One camera must see the floor all round a soccer robot, from 1 m to 8 m. It looks straight up at your part, a mirror that hangs from a cap inside a clear tube.

Datum: the cap's flat underside, 735 mm above the floor, on the tube's axis.

- The cap has a round seat 20 mm across and 2 mm deep. An M6 screw comes down through its centre and ends 11 mm below the datum.
- The tube's bore is 74 mm.
- Take the camera's viewpoint as 93.5 mm below the datum. Its picture reaches 24° from the axis in the short direction.
- A steel needle, 2 mm across and 40 mm long, is glued into the mirror's centre and hangs down with 32 mm showing.

Do not squeeze the floor beyond 4 m into a thin ring at the edge of the picture, since the ball must be found there too. The only loads are the mirror's own weight and the robot's jolts. Indoor use, five a year.

The face is a figure of revolution, so I turn it from 6061-T6 bar and polish it; a coated glass mirror would need tooling for five pieces.

The mirror is 35.5 mm high, which puts its lowest point 60 mm above the viewpoint. The rim is 62 mm across and 15.5 mm higher up, so the camera sees it at atan(31 / 75.5) = 22°, inside the 24° picture. It clears the tube by 6 mm.

The outer part is a cone at 33.6°. It turns the sight line at the rim to the horizon. At 14 mm radius the line points 10.5° down and meets the floor at about 3.8 m. From there to 8 m the floor fills about 5° of the picture. Inside the cone, a nose rounded to 26 mm radius shows the nearer floor.

A 19.9 mm stem centres it in the 20 mm seat. Its M6 thread is 16 mm deep, for 13 mm of screw. The needle's hole is 2.1 mm wide and 8 mm deep.

CAD program (build123d, mm):

```python
"""Mirror. On a stem: a rounded nose shows the floor out to 4 m, and runs into a cone that shows it from there to the horizon.
The origin is the mirror's lowest point, on its axis and 33.5 below the datum under the cap; z points up."""

from build123d import *

STEM_D = 19.9
MIRROR_R, MIRROR_RISE, MIRROR_RIM, MIRROR_H, MIRROR_NOSE = 31, 15.5, 3, 35.5, (14, 4.2, 26)  # nose: radius, rise, radius of curvature
NEEDLE_D = 2
NEEDLE_HOLE = 2.1
NEEDLE_IN = 8
MIRROR_THREAD = 16
PITCH = {3: 0.5, 4: 0.7, 5: 0.8, 6: 1, 8: 1.25, 10: 1.5}
EDGE = 0.5
FLIP = Rot(180, 0, 0)


def holes_at(places, d, depth):
    with Locations(*places):
        Hole(d / 2, depth)


def tapped(places, d, depth):
    """Blind threads, drilled three pitches deeper."""
    holes_at(places, d, depth)
    holes_at(places, d - PITCH[d], depth + 3 * PITCH[d])


with BuildPart() as part:
    with BuildSketch(Plane.XZ):
        with BuildLine():
            Polyline(MIRROR_NOSE[:2], (MIRROR_R, MIRROR_RISE), (MIRROR_R, MIRROR_RISE + MIRROR_RIM), (STEM_D / 2, MIRROR_RISE + MIRROR_RIM),
                     (STEM_D / 2, MIRROR_H - EDGE), (STEM_D / 2 - EDGE, MIRROR_H), (0, MIRROR_H), (0, 0), (NEEDLE_D, 0))
            RadiusArc(MIRROR_NOSE[:2], (NEEDLE_D, 0), MIRROR_NOSE[2])
        make_face()
    revolve(axis=Axis.Z)
    tapped([Pos(0, 0, MIRROR_H)], 6, MIRROR_THREAD)
    holes_at([FLIP], NEEDLE_HOLE, NEEDLE_IN)

result = part.part
```
